This frame holds a 26 kg contactor on an upright panel and carries its magnet's flux. Datum: a level line D on the panel. Plane P runs out from D, tilted 12° downward.

- Panel: M10 studs 88 mm above D on the centre line, and 161 below, 53 to the right. The lower stud reaches 261 mm out.
- Magnet core: 40 mm diameter, parallel to P and 66 below it; its end seats 262 from D, with an M16 bolt.
- Mounting face 8 mm above P: M6 screws 54 either side, at 47, 95 and 234 from D; right side also at 119 and 143.
- A 70 mm wide armature swings through at 71 from D and needs 16 mm of height.
- Insulating base: M8 screws 116 and 166 above D.
- Live metal: 75 mm either side of centre from 58 to 118 above D, 49 at 144 above it. Keep 8 mm away.
- M8 earth connection.
- Magnet moment: 35 N m.
- 1,500 a year.

Flux, panel and pivot all meet here, so one piece of 8 mm S235 plate, laser-cut and bent to a Z, avoids magnetic joints. At 130 mm wide it stays 10 mm from the live bars and gives the flux 1,040 mm², against 1,257 in the core. The armature's window leaves 59.2 mm of width, where even the full 35 N m causes only 35,000 / (59.2 × 8² / 6) = 55 N/mm².

The foot narrows to a 70 mm tongue under the base, which leaves 14 mm to the live bolts beside it. The window is 70.8 × 16 mm, with 0.4 mm each side of the armature.

The flange is square to the core and so slopes against the panel. A 1 mm slit frees a 24 mm strip of it, bent level so that the lower stud's nuts sit flat. Bends have a 10 mm inside radius. Threads are drilled and tapped in a jig after bending, so bending errors don't move them. The plate is zinc-plated; it has two spare tapped holes.

The model, in OpenSCAD:

```openscad
// Yoke. The origin is on D at the centre line; x runs up the panel, y to the left and z out from it.

$fn = 96;
eps = 0.1;

SIDES = [-1, 1];
YOKE_T = 8;
YOKE_W = 130;
YOKE_R = 10;
LEAN = 12;
WEB_H = 270;
FLANGE_L = 123;
FOOT_L = 101;
TONGUE_L = 189;
TONGUE_W = 70;
TONGUE_R = 15;
LUG_Z = 246;
LUG_END = -175;
LUG_W = 24;
LUG_SLIT = 1;
LONG_STUD = [-161, -53];
SHORT_STUD = [88, 0];
EARTH = [-88, -13];
SPARE_M6 = [-40, -24];
SPARE_M8 = [-28, 49];
WINDOW_Z = 71;
WINDOW_H = 16;
PRISM_T = 6;
PRISM_H = 20;
PIVOT_Z = 86;
PRISM_R = 0.5;
EDGE_R = 1.5;  // inside radius of the armature's saddle, which rocks on the sharper edge (PRISM_R) of a bar screwed to the web
NEST = PRISM_R + (EDGE_R - PRISM_R) / sqrt(2);
PIVOT_X = YOKE_T + PRISM_T - NEST;
PRISM_Z = PIVOT_Z - NEST + PRISM_H / 2;
EDGE_Y = 54;  // the row of screws along each edge of the web
SPLAY = 7;
ARM_W = 70;
SADDLE_T = 2;
ARM_BACK = EDGE_R + SADDLE_T;
PACK_T = 5;
STOP_T = 20;
STOP_H = 24;
STOP_X = YOKE_T + PACK_T + STOP_T;
STOP_Z = PIVOT_Z + ((STOP_X - PIVOT_X) * cos(SPLAY) - ARM_BACK) / sin(SPLAY) + STOP_H / 2;
PERCH_BOLT = 47;
CORE_X = -66;
BASE_BOLTS = [116, 166];
AUX_BOLTS = [119, 143];

// A point of the leaning frame, in the side view.
function side(x, z) = [x * cos(LEAN) - z * sin(LEAN), x * sin(LEAN) + z * cos(LEAN)];

function toward(p, angle, length) = p + length * [cos(angle), sin(angle)];

function unit(v) = v / norm(v);

// The arc that rounds corner p, between the headings a (in) and b (out).
function arc(p, a, b, r) =
    let (
        way = sign(cross(a, b)),
        turn = way * acos(a * b),
        centre = p + unit(b - a) * r / cos(turn / 2),
        start = atan2(a.y, a.x) - way * 90,
        n = ceil($fn * abs(turn) / 360)
    )
    [for (k = [0:n]) toward(centre, start + turn * k / n, r)];

// One side of a strip along its middle line: s is 1 for the left, -1 for the right.
function rim(t, r, points, s) =
    let (
        last = len(points) - 1,
        ways = [for (i = [0:last - 1]) unit(points[i + 1] - points[i])]
    )
    [for (i = [0:last])
        let (
            a = ways[max(i - 1, 0)],
            b = ways[min(i, last - 1)],
            m = a + b,
            corner = points[i] + s * t / 2 * [-m.y, m.x] / (1 + a * b)
        )
        each (i == 0 || i == last) ? [corner]
            : arc(corner, a, b, s * cross(a, b) < 0 ? r + t : r)];

// The section of a strip along its middle line; r is the inside radius.
module bent(t, r, points) {
    right = rim(t, r, points, -1);
    left = rim(t, r, points, 1);
    polygon(concat(right, [for (i = [len(left) - 1:-1:0]) left[i]]));
}

module tilt() {
    rotate([0, -LEAN, 0]) children();
}

// A hole through the sheet, in along -z.
module hole(d) {
    translate([0, 0, -YOKE_T - eps]) cylinder(d = d, h = YOKE_T + 2 * eps);
}

// A hole through the web, in the leaning frame.
module web_hole(d, y, z) {
    translate([YOKE_T, y, z]) rotate([0, 90, 0]) hole(d);
}

t = YOKE_T;
knee = [(t / 2 - t / 2 * sin(LEAN)) / cos(LEAN), t / 2];
shoulder = side(t / 2, WEB_H - t / 2);
lug = toward(shoulder, 180 + LEAN, (shoulder.y - LUG_Z + t / 2) / sin(LEAN));

difference() {
    union() {
        rotate([90, 0, 0])
            linear_extrude(YOKE_W, center = true)
                bent(t, YOKE_R, [[FOOT_L, t / 2], knee, shoulder, toward(lug, LEAN, 8)]);

        // level lug for the long stud
        translate([0, LUG_W - YOKE_W / 2, 0])
            rotate([90, 0, 0])
                linear_extrude(LUG_W)
                    bent(t, YOKE_R, [toward(lug, LEAN, 10), lug, [LUG_END, lug.y]]);

        // the lug is parted by a slit
        tilt()
            translate([-FLANGE_L, LUG_W + LUG_SLIT - YOKE_W / 2, WEB_H - t])
                cube([FLANGE_L + CORE_X, YOKE_W - LUG_W - LUG_SLIT, t]);

        // tongue
        linear_extrude(t)
            offset(r = TONGUE_R) offset(delta = -TONGUE_R)
                translate([FOOT_L / 2, -TONGUE_W / 2])
                    square([TONGUE_L - FOOT_L / 2, TONGUE_W]);
    }

    tilt() {
        // window
        translate([-eps, -(ARM_W + 0.8) / 2, WINDOW_Z - WINDOW_H / 2])
            cube([t + 2 * eps, ARM_W + 0.8, WINDOW_H]);

        // flange
        for (h = [[17.5, [CORE_X, 0]], [8, EARTH], [6, SPARE_M6], [8, SPARE_M8]])
            translate([h[1].x, h[1].y, WEB_H]) hole(h[0]);

        // web
        for (s = SIDES, z = [PERCH_BOLT, PRISM_Z, STOP_Z])
            web_hole(6, s * EDGE_Y, z);
        for (z = AUX_BOLTS)
            web_hole(6, -EDGE_Y, z);
    }

    translate([LONG_STUD.x, LONG_STUD.y, LUG_Z]) hole(11);
    translate([SHORT_STUD.x, SHORT_STUD.y, t]) hole(10);
    for (x = BASE_BOLTS)
        translate([x, 0, t]) hole(8);
}
```
